- Job: the gold ornament on top of a toy robot's helmet, and the toy's highest point. The toy is to stand about 300 mm tall.
- Datum: the helmet's centre, 268.5 above the floor.
- Helmet crown: nearly flat, about 29 across and 2 thick. Its outer face is 24.6 above the datum at the rim and rises 2 degrees toward the middle.
- In the crown is a round hole of 22.2. The helmet comes in a front and a rear half that close round whatever stands in the hole.
- Load: a child's upward pull of 70 N. It must not come off, as it is small enough to swallow.
- 100,000 a year; indoor use.

Because the helmet closes round the hole from two sides, the dome can be held by shape alone, without glue or screw. It gets a groove: a 22 mm neck between the dome's rim above and a 26 mm flange below, 2.25 mm apart for the 2 mm crown.

The flange overlaps the hole by 1.9 mm all round. At 70 N it bears on 144 mm², or 0.5 MPa, and the shear at its 1.4 mm root is 0.7 MPa.

The material is ABS, which moulds cleanly and takes the gold plating. A core from below hollows the dome and leaves 2 mm at the top and 1.8 at the neck, which limits sink marks in the visible skin; the shoulder over the groove stays thicker. Two slides form the groove. The rim is 28.4 mm across and covers the hole's edge, and the top ends 31.5 mm above the datum, which brings the toy to 300 mm.

The part in FreeCAD (millimetres):

```python
"""Dome."""

import math

import FreeCAD as App
import Part
from FreeCAD import Vector

WALL = 2
HELMET_TOP = 24.6
DOME, DOME_TOP, DOME_NECK, DOME_FLANGE = 14.2, 31.5, 11, 13
DOME_GROOVE = (HELMET_TOP + 0.2, HELMET_TOP - WALL - 0.05)


def crown_arc(top, x, z):
    """An arc from the axis at height top, level there, out to (x, z)."""
    drop = top - z
    radius = (x**2 + drop**2) / (2 * drop)
    half = math.atan2(x, radius - drop) / 2
    middle = Vector(radius * math.sin(half), 0, top - radius + radius * math.cos(half))
    return Part.Arc(Vector(0, 0, top), middle, Vector(x, 0, z)).toShape()


def make_dome():
    """About the helmet's centre; its groove takes the helmet's crown."""
    (seat, under), bore = DOME_GROOVE, DOME_NECK - 1.8
    outline = Part.makePolygon([Vector(x, 0, z) for x, z in (
        (DOME, seat + 0.5), (DOME, seat), (DOME_NECK, seat), (DOME_NECK, under), (DOME_FLANGE, under - 0.05),
        (DOME_FLANGE, under - 1.4), (bore, under - 1.4), (bore - 0.15, seat + 2.3))])
    profile = Part.Wire(
        [crown_arc(DOME_TOP, DOME, seat + 0.5)]
        + outline.Edges
        + [crown_arc(DOME_TOP - WALL, bore - 0.15, seat + 2.3),
           Part.makeLine(Vector(0, 0, DOME_TOP - WALL), Vector(0, 0, DOME_TOP))])
    return Part.Face(profile).revolve(Vector(0, 0, 0), Vector(0, 0, 1), 360)


result = make_dome()
Part.show(result)
```
